Liquid fertiliser or pesticide falls onto this spinning part, which has to fling it off its edge as fine drops at 15,000 rpm. It hangs on a motor shaft whose shoulder is the datum: below the shoulder the shaft is 5 mm across for 7.8 mm, with a flat 2 mm from its centre and an M3 thread in its end, while the fixed feed head's flat face, 74 mm across, lies 1 mm above the shoulder and lets the liquid out 12 mm from the axis. The motor gives up to 0.2 N m, the part must come off for cleaning with one key, and production needs 80,000 a year.

Drop size depends on edge speed, so the disc is 78 mm across, which gives 61 m/s at the rim. That loads the rim with about 1360 x 61² = 5 MPa, little for glass-filled nylon, which is light and moulds the fine ribs directly.

The liquid lands 12 mm out, in a shallow well between the hub and a step at 16 mm. The well spreads it round the hub before it climbs 0.8 mm onto the plate. From there 24 radial ribs, 1.4 mm wide, bring it up to speed and divide it evenly. The plate rises toward a thin rim.

The ribs end 0.5 mm below the shoulder, which leaves 1.5 mm to the feed head.

A D-shaped bore, 5.05 mm with its flat at 2.03, takes the torque. Below it a 1.6 mm floor with a 3.2 mm hole lets one M3 screw hold the disc against the shoulder. The bore is 8 mm deep, 0.2 mm more than the length of the shaft's end. At 7.8 mm, exactly that length, a bore moulded slightly short would rest on the shaft's end and leave a gap at the shoulder.

The part in CadQuery (millimetres):

```python
"""Atomizer disc. Liquid drops into the well round the hub and leaves along the ribs. z points up to the motor, and the shaft's shoulder lies at z = 5."""

import math
import cadquery as cq

ATOMIZER_DISC_D = 78
ATOMIZER_NUB = -4.6


def turned(points):
    """Revolves (radius, z) points about the z axis."""
    return cq.Workplane("XZ").polyline(points).close().revolve(360, (0, 0, 0), (0, 1, 0))


def flatted(d, flat, z0, z1):
    """A round bar, d across, with a flat at x = flat."""
    y = math.sqrt((d / 2) ** 2 - flat**2)
    return (
        cq.Workplane("XY", origin=(0, 0, z0))
        .moveTo(flat, y)
        .threePointArc((-d / 2, 0), (flat, -y))
        .close()
        .extrude(z1 - z0)
    )


r = ATOMIZER_DISC_D / 2
plate = turned([(0, ATOMIZER_NUB), (4.5, ATOMIZER_NUB), (4.5, -3), (r - 9, -3), (r, 0), (r - 0.1, 1.6), (r - 9.5, -0.8), (5.2, -0.8), (5, 5), (0, 5)])
ribs = (
    cq.Workplane("XY", origin=(0, 0, -0.2))
    .polarArray((17 + r - 1) / 2, 0, 360, 24)
    .rect(r - 1 - 17, 1.4)
    .extrude(4.7, taper=1)
)
ring = turned([(16, -1), (r - 7, -1), (r - 7, 0), (16.5, 0)])
nub_hole = cq.Workplane("XY", origin=(0, 0, ATOMIZER_NUB)).circle(3.2 / 2).extrude(-ATOMIZER_NUB)

result = (
    plate.union(ribs)
    .union(ring)
    .cut(flatted(5.05, 2.03, -3, 5))  # 0.2 deeper than the shaft's end, so that the hub seats on the shoulder
    .cut(nub_hole)
)
```
